A servo motor's power receptacle needs a raised mount that also shelters its leads. Take z = 0 at the motor's mounting pad and x = 0 at the receptacle's axis, with x toward the motor's rear.

- Pad: 27.5 mm along x, centred at x = 8.75, and 56 mm wide. M3 threads lie at x = −0.25 and 17.75, y = ±24.5. An opening of 20.5 × 37 mm in the pad's middle lets the leads into the motor.
- The pad's gasket covers the middle 43 mm; the ends are bare metal, and must earth the box.
- Ahead of x = −5, the motor's frame lies 4.5 mm below the pad.
- Receptacle: 35 mm square flange facing up, holes 27 mm apart for M3 screws. Its 25 mm tail and solder cups reach 9 mm below the flange.
- Four leads, 2 mm thick, run down into the motor, each with a turn of slack up to 20 mm across.
- Oil and coolant outside, IP67.
- Quantity: 6,000 a year.

The receptacle is wider than the pad is long, so the box has to hang over the frame. Its square tower, 37.5 mm wide, does so from x = −5.5 forward. There it drops to 3.2 mm below the pad's plane, which leaves 1.3 mm above the frame.

Height comes from the leads. The top stands at 21.5 mm, so the solder cups end about 13 mm above the pad and leave room for the turns of slack. The tower's 31 mm bore meets a room of 20.5 × 32 mm in the base, so the leads drop straight into the motor.

Die casting in aluminium A380 gives this shape with thin walls and draft at 6,000 a year. The underside and top are then milled flat for their gaskets, and the top gets four blind M3 threads.

Four corner seats, 2.5 mm thick, take the fixing screws. They are milled bare after casting, so the screws earth the box as well as its ends do. The cast outside is painted.

The part in FreeCAD (millimetres):

```python
"""Terminal box."""

import math

import FreeCAD as App
import Part
from FreeCAD import Vector

draft = 1
core_draft = 2
stock = 0.6  # left on cast faces that are machined
rear_bracket_at = 97
brake_cover_at = 124.5
rear_bracket_len = brake_cover_at - rear_bracket_at
clear = {2.5: 2.9, 3: 3.4, 4: 4.5, 5: 5.5}
pitch = {2.5: 0.45, 3: 0.5, 4: 0.7, 5: 0.8}
power_at, power_x = 102, -13.5
box_w = 56
box_screw_dx, box_screw_dy = 9, 24.5
tower_w, tower_h, tower_drop, tower_bore, tower_floor = 37.5, 21.5, 3.2, 31, 2
lug_t, lug_size, box_plate_t, ledge_w, ledge_h = 2.5, 8.5, 5.5, 41, 9
box_room_len, box_room_w, box_room_h = 20.5, 32, 6.5
power_tap_depth = 6.5
power_holes = 27


def lean(height, angle=draft):
    return height * math.tan(math.radians(angle))


box_middle = (rear_bracket_at + brake_cover_at) / 2
box_screws = [(box_middle + i * box_screw_dx, power_x + j * box_screw_dy) for i in (-1, 1) for j in (-1, 1)]
power_screws = [(i * power_holes / 2, j * power_holes / 2) for i in (-1, 1) for j in (-1, 1)]


def rounded_rectangle(x, y, z, length, width, radius):
    """A level wire, centred on (x, y)."""
    dx, dy = length / 2 - radius, width / 2 - radius
    arcs = [
        Part.makeCircle(radius, Vector(x + i * dx, y + j * dy, z), Vector(0, 0, 1), start, start + 90)
        for i, j, start in ((1, 1, 0), (-1, 1, 90), (-1, -1, 180), (1, -1, 270))
    ]
    edges = []
    for arc, following in zip(arcs, arcs[1:] + arcs[:1]):
        edges += [arc, Part.makeLine(arc.Vertexes[-1].Point, following.Vertexes[0].Point)]
    return Part.Wire(edges)


def rounded_block(x, y, z, length, width, radius, height, angle=0):
    """A block on a rounded rectangle at z; its sides lean inwards by the angle, away from z."""
    base = rounded_rectangle(x, y, z, length, width, radius)
    if angle == 0:
        return Part.Face(base).extrude(Vector(0, 0, height))
    inset = lean(abs(height), angle)
    end = rounded_rectangle(x, y, z + height, length - 2 * inset, width - 2 * inset, radius - inset)
    return Part.makeLoft([base, end], True, True)


def tapped(d, depth):
    """A blind tapped hole that goes down from z = 0: the thread, and the tap drill's hole and point below it."""
    core, floor = (d - pitch[d]) / 2, -depth - 1.5 * pitch[d]
    point = lean(core, 31)
    thread = Part.makeCylinder(d / 2, depth, Vector(0, 0, -depth))
    drill = Part.makeCylinder(core, -floor, Vector(0, 0, floor))
    tip = Part.makeCone(0, core, point, Vector(0, 0, floor - point))
    return thread.multiFuse([drill, tip]).removeSplitter()


box_x = box_middle - power_at
box_nose = rear_bracket_at - power_at - 0.5  # ahead of this the box hangs over the frame


def box_room():
    """The room in the box's base, over the opening in the motor's pad."""
    return rounded_block(box_x, 0, -stock, box_room_len, box_room_w, 3, box_room_h + stock, 3)


lug_w = box_w / 2 - box_screw_dy + 3.2


def lug_seats(left=0, angle=0):
    """The corner seats of the box's screws, with so much left on them. They are milled bare, so that the screws earth the box."""
    return [
        rounded_block(
            box_x + i * rear_bracket_len / 2, j * box_w / 2, lug_t + left,
            2 * (lug_size - left), 2 * (lug_w - left), 2.5,
            box_plate_t - lug_t - left, angle,
        )
        for i in (-1, 1) for j in (-1, 1)
    ]


def terminal_box_casting():
    """Z is up, through the middle of the receptacle."""
    tower = rounded_block(0, 0, -stock, tower_w, tower_w, 2.5, tower_h + 2 * stock, draft)
    drop = rounded_block(0, 0, -stock, tower_w, tower_w, 2.5, -(tower_drop - stock), core_draft)
    drop = drop.cut(Part.makeBox(tower_w, 2 * tower_w, tower_drop, Vector(box_nose + stock / 2, -tower_w, -stock - tower_drop)))
    plate = rounded_block(box_x, 0, -stock, rear_bracket_len, box_w, 1.5, box_plate_t + stock, core_draft)
    ledge = rounded_block(box_x, 0, box_plate_t, rear_bracket_len - 1, ledge_w, 1.5, ledge_h - box_plate_t, 2 * core_draft)
    casting = tower.fuse(drop).fuse(plate).fuse(ledge).removeSplitter()

    bore_depth = tower_h + stock - tower_floor
    bore = Part.makeCone(tower_bore / 2 - lean(bore_depth, core_draft), tower_bore / 2, bore_depth, Vector(0, 0, tower_floor))
    for tool in lug_seats(stock, -core_draft) + [bore, box_room()]:
        casting = casting.cut(tool)
    return casting.removeSplitter()


part = terminal_box_casting()
part = part.cut(Part.makeBox(2 * tower_w, 2 * tower_w, 5, Vector(-tower_w, -tower_w, tower_h)))
for x, y in power_screws:
    part = part.cut(tapped(3, power_tap_depth).translated(Vector(x, y, tower_h)))
part = part.cut(Part.makeBox(2 * tower_w, 2 * box_w, 5, Vector(box_nose, -box_w, -5)))
for seat in lug_seats():
    part = part.cut(seat)
for at, x in box_screws:
    part = part.cut(Part.makeCylinder(clear[3] / 2, box_plate_t + 2, Vector(at - power_at, x - power_x, -1)))

result = part.removeSplitter()
Part.show(result)
```
